- Hangs a spray nozzle with a spinning disc under a drone's motor, through a rubber bush that lets it give when crops brush it.
- Datum: the underside of a flat aluminium foot, z = 0, with z upward. The foot has four M3 threads at x = ±17, y = ±12, 4 mm deep; the screws are M3 × 16.
- The bush is 28.2 mm across at z = 0 and 28 mm at z = −17.5, and must be carried at its lower end.
- A 20 mm tube hangs from the bush and needs 2 mm of rubber all round where it leaves.
- An M3 bolt along y crosses bush and tube at z = −11.
- The nozzle weighs about 0.25 kg; landings reach 3 g, and the disc turns at 8,000 rpm.
- Pesticide and washing.
- 1,200 a year.

The shape is a cup for the bush, so I mould it in PA6-GF30. All its main features open along one axis. Only the cross-bolt's holes don't, and those are drilled afterwards, which saves slides in the mould.

The cup is 34 mm outside and 20 mm high, with walls of about 3 mm. A ledge 2.5 mm thick carries the bush's lower end. Its 24 mm hole leaves the tube 2 mm on every side, so the rubber takes a knock before the nylon does.

Four posts, 9 mm across, take the screws. They are 12 mm high, which lets an M3 × 16 screw use all 4 mm of the foot's thread. Each joins the cup along a strip about 4 mm wide. At 3 g the nozzle pulls with only about 7 N, so that is enough for landings; knocks from the crop are to be tested. Cup and posts have 0.6° of draft.

The model, in build123d:

```python
"""Nozzle mount. Here z = 0 lies 34 mm above the foot's underside, which is at FOOT_Z."""

from collections import namedtuple
from math import radians, tan
from build123d import *

Y = Vector(0, 1, 0)
Z = Vector(0, 0, 1)
CENTRE = [(0, 0)]
SIDES = (1, -1)
STANDING = (Align.CENTER, Align.CENTER, Align.MIN)
PITCH = {3: 0.5, 4: 0.7, 5: 0.8, 6: 1.0, 8: 1.25}  # ISO coarse threads
CLEAR = {3: 3.4, 4: 4.5, 5: 5.5, 6: 6.6}  # ISO 273 clearance holes
PASS = 3.2
Bore = namedtuple("Bore", "at along d depth tapped sink", defaults=(0, 0))  # tapped: length of thread


def corners(x, y):
    return [(x, y), (-x, y), (-x, -y), (x, -y)]


def lean(height, angle):
    return height * tan(radians(angle))


def side_holes(r, z, d, depth, tapped=0, turn=0):
    """Two holes that face each other across a tube along z."""
    out = Y.rotate(Axis.Z, turn)
    return [Bore(tuple(s * r * out + z * Z), -s * out, d, depth, tapped) for s in SIDES]


FOOT_Z = -34
NOZZLE_SCREWS = corners(17, 12)
MOUNT_D = 34
MOUNT_H = 20
MOUNT_POST_H = 12
BUSH_D = 28
MOUNT_BOLT_Z = -45
STALK_D = 20
MOUNT_HOLES = side_holes(MOUNT_D / 2, MOUNT_BOLT_Z, PASS, 5)


def half_section(profile):
    """The (radius, z) outline of a round piece."""
    with BuildSketch(Plane.XZ) as sketch:
        with BuildLine():
            Polyline(*profile, close=True)
        make_face()
    return sketch.sketch


def posts(spots, d, z0, z1, draft=0.0, mode=Mode.ADD):
    """Upright pins or holes, d across at z0, that narrow toward z1 by the draft."""
    height = abs(z1 - z0)
    with Locations(*[Plane(origin=(x, y, z0), z_dir=(0, 0, z1 - z0)) for x, y in spots]):
        if draft:
            Cone(d / 2, d / 2 - lean(height, draft), height, align=STANDING, mode=mode)
        else:
            Cylinder(d / 2, height, align=STANDING, mode=mode)


def drill(holes):
    """Plain, tapped and countersunk holes."""
    cuts = []
    for hole in holes:
        r, core = hole.d / 2, (hole.d - PITCH.get(hole.d, 0)) / 2
        mouth = [(hole.sink / 2 + 0.5, -0.5), (r, hole.sink / 2 - r)] if hole.sink else [(r, -0.5)]
        floor = [(r, hole.tapped), (core, hole.tapped), (core, hole.depth)] if 0 < hole.tapped < hole.depth else [(r, hole.depth)]
        cut = revolve(half_section([(0, -0.5), *mouth, *floor, (0, hole.depth)]), Axis.Z, mode=Mode.PRIVATE)
        cuts.append(Plane(origin=hole.at, z_dir=hole.along) * cut)
    if cuts:
        add(cuts, mode=Mode.SUBTRACT)


def nozzle_mount_moulding():
    with BuildPart() as mount:
        posts(CENTRE, MOUNT_D, FOOT_Z, FOOT_Z - MOUNT_H, 0.6)
        posts(NOZZLE_SCREWS, 9, FOOT_Z, FOOT_Z - MOUNT_POST_H, 0.6)
        posts(CENTRE, BUSH_D + 0.2, FOOT_Z, FOOT_Z - MOUNT_H + 2.5, 0.6, Mode.SUBTRACT)
        posts(CENTRE, STALK_D + 4, FOOT_Z, FOOT_Z - MOUNT_H, mode=Mode.SUBTRACT)
        posts(NOZZLE_SCREWS, CLEAR[3] - 0.1, FOOT_Z, FOOT_Z - MOUNT_POST_H, -0.6, Mode.SUBTRACT)
    return mount.part


moulding = nozzle_mount_moulding()
holes = MOUNT_HOLES

with BuildPart() as piece:
    add(moulding)
    drill(holes)

result = piece.part
```
